Design the inner sheet of a motor's stator core, the one that carries the twelve coils. Datum is the shaft axis.

A rotor 42 mm across turns inside; we want 0.5 mm of air round it. The coils come ready wound on bobbins and are pushed on radially from outside. Each bobbin has a passage 5.3 mm wide at its outer end, which widens to 5.46 mm at its inner cheek, and this cheek comes to rest 22.85 mm from the axis. After that a separate yoke is shrunk over the outside. It has twelve notches, one every 30°, each 5.24 mm wide with its bottom 33.0 mm from the axis.

The sheets must hold together as one piece while the coils go on, and the bore must stay round without grinding. The field alternates at 200 Hz at rated speed, and peak torque on the whole core is 3.82 N m. The stack is 25 mm high, fifty sheets in each of 20,000 motors: one million a year.

Coils that arrive from outside need teeth that are open outward, so the sheet is a star. At a million a year it is stamped in a progressive die, from 0.5 mm M400-50A. The strip has a bonding coating: fifty sheets are stacked and baked into one pack before the coils go on, since nothing in their shape locks one to the next.

The teeth are 5.2 mm wide, straight and parallel all the way out, which lets the bobbin slide over them. Their tips stand at 33.015 mm, so the yoke grips them by 0.03 mm on diameter. Small chamfers at the tips lead the bobbins on and clear the notches' rounded corners.

At the bore the teeth widen into shoes, whose backs at 22.8 mm stop the bobbins. Bridges 0.5 mm thick join the shoes. They hold the star together, and the 43 mm bore is punched as one circle. A bridge carries flux past the rotor until it saturates, so it is kept as thin as the sheet, about the least that punches cleanly.

CAD program (CadQuery, mm):

```python
"""Stator lamination. The star of teeth."""

import math
import cadquery as cq

LEAD = 0.3  # lead-in chamfers
YOKE_FIT = 0.03
SLOTS = 12
SHEET = 0.5
STATOR_BORE = 43
TOOTH_W = 5.2
SHOE_AT = 22.8
TOOTH_END = 33
SLOT_CORNER = 0.25
BRIDGE_T, BRIDGE_L = 0.5, 3.6  # they join the shoes into a star, and saturate


def polar(radius, angle):
    return radius * math.cos(math.radians(angle)), radius * math.sin(math.radians(angle))


def turned(x, y, angle):
    return polar(math.hypot(x, y), angle + math.degrees(math.atan2(y, x)))


def lean(height, angle):
    return height * math.tan(math.radians(angle))


def punched(corners, thickness):
    """A sheet from its corners; a third number rounds that corner."""
    sheet = cq.Workplane("XY").polyline([corner[:2] for corner in corners]).close().extrude(thickness)
    for radius in {corner[2] for corner in corners if corner[2:]}:
        places = [corner[:2] for corner in corners if corner[2:] == (radius,)]
        sheet = (
            sheet.edges("|Z")
            .filter(lambda e: any(math.dist((e.Center().x, e.Center().y), p) < 1e-4 for p in places))
            .fillet(radius)
        )
    return sheet


def patterned(half, count):
    """The corners of one half, from +x outward, mirrored and repeated round the axis."""
    whole = [(x, -y, *radius) for x, y, *radius in half[::-1]] + half
    return [(*turned(x, y, k * 360 / count), *radius) for k in range(count) for x, y, *radius in whole]


HALF_SLOT, TOOTH_TIP = 180 / SLOTS, TOOTH_END + YOKE_FIT / 2
SHOE_W = lean(SHOE_AT, HALF_SLOT) - BRIDGE_L / 2 / math.cos(math.radians(HALF_SLOT))
TOOTH = [(TOOTH_TIP, TOOTH_W / 2 - LEAD), (TOOTH_TIP - LEAD, TOOTH_W / 2), (SHOE_AT, TOOTH_W / 2, SLOT_CORNER), (SHOE_AT, SHOE_W),
         (*turned(STATOR_BORE / 2 + BRIDGE_T, -BRIDGE_L / 2, HALF_SLOT), SLOT_CORNER)]

lamination = (
    punched(patterned(TOOTH, SLOTS), SHEET)
    .faces(">Z").workplane(origin=(0, 0, 0))
    .hole(STATOR_BORE)
)

result = lamination
```
